- Lies near the floor in the base of a tilting glass table and takes the foot of a hydraulic ram.
- It joins two 80 x 80 mm base rails, 2,210 mm apart inside. Datum: the end at the table's pivot.
- The ram's pin is at 930 mm, 66 mm above the beam. It pushes with 40 kN, 36 degrees below horizontal, away from the pivot; if the table jams, with 50 kN.
- A brace up to the pivot meets the beam's top at 660 mm, over a length of 100 mm. It leans 30 degrees from the beam and pulls.
- A levelling foot with an M20 spindle stands under the ram. It screws into a 12 mm thick pad, welded under the beam. The floor gives back about 6.5 kN there.
- Indoor floor, some oil.
- 40 a year.

Ram and brace pull this beam apart and bend it between them. The ram gives 32 kN along the beam, 106 mm above its axis, and 23 kN down, of which the floor takes 6.5. At the near edge of the brace, 220 mm away, that makes 32 x 0.106 + 16.5 x 0.22 = 7 kN m.

An 80 x 80 tube lines up with the base rails. With a 6 mm wall its modulus is 37 cm³, so at 40 kN bending gives about 190 MPa and the pull another 19. A jam at 50 kN makes 9.3 kN m and, with the pull, about 275 MPa. That is 17% over S235's yield of 235 MPa, so the tube is of S355: at 355 MPa it bears the jam with a margin of 1.3. A 4 mm wall would come to about 370 MPa in a jam, and yield even in S355. The sum takes no help from the neighbouring beams.

The tube is sawn square to 2,210 mm and welded between the rails. Its one hole, 22 mm in the lower wall 930 mm from the pivot end, lets the foot's spindle rise inside.

The part in CadQuery (millimetres):

```python
"""Ram cross beam. x = 0 is the middle of its length, the pivot end lies at x = +1105, and z is up."""

import cadquery as cq


def hollow(w, h, wall):
    return {"w": w, "h": h, "wall": wall, "r": 2 * wall}


CLEAR = {3: 3.4, 4: 4.5, 5: 5.5, 6: 6.6, 8: 9, 10: 11, 12: 13.5, 16: 17.5, 20: 22}
DEEP = 80
RAM_BEAM_TUBE = hollow(DEEP, DEEP, 6)  # of S355: S235 would yield if the table jams
TILT_X = -650
REST_X = -2940
TILT_RAM_X = -1620


def stock(section, length):
    """Extrudes a stock section along an axis."""
    w, h, wall, r = section["w"], section["h"], section["wall"], section["r"]
    bore = cq.Workplane("XY").box(length, w - 2 * wall, h - 2 * wall).edges("|X").fillet(r - wall)
    return cq.Workplane("XY").box(length, w, h).edges("|X").fillet(r).cut(bore)


beam = stock(RAM_BEAM_TUBE, TILT_X - REST_X - DEEP)
ram_hole = (
    cq.Workplane("XY", origin=(TILT_RAM_X - (TILT_X + REST_X) / 2, 0, -DEEP / 2))
    .circle(CLEAR[20] / 2)
    .extrude(RAM_BEAM_TUBE["wall"])
)

result = beam.cut(ram_hole)
```
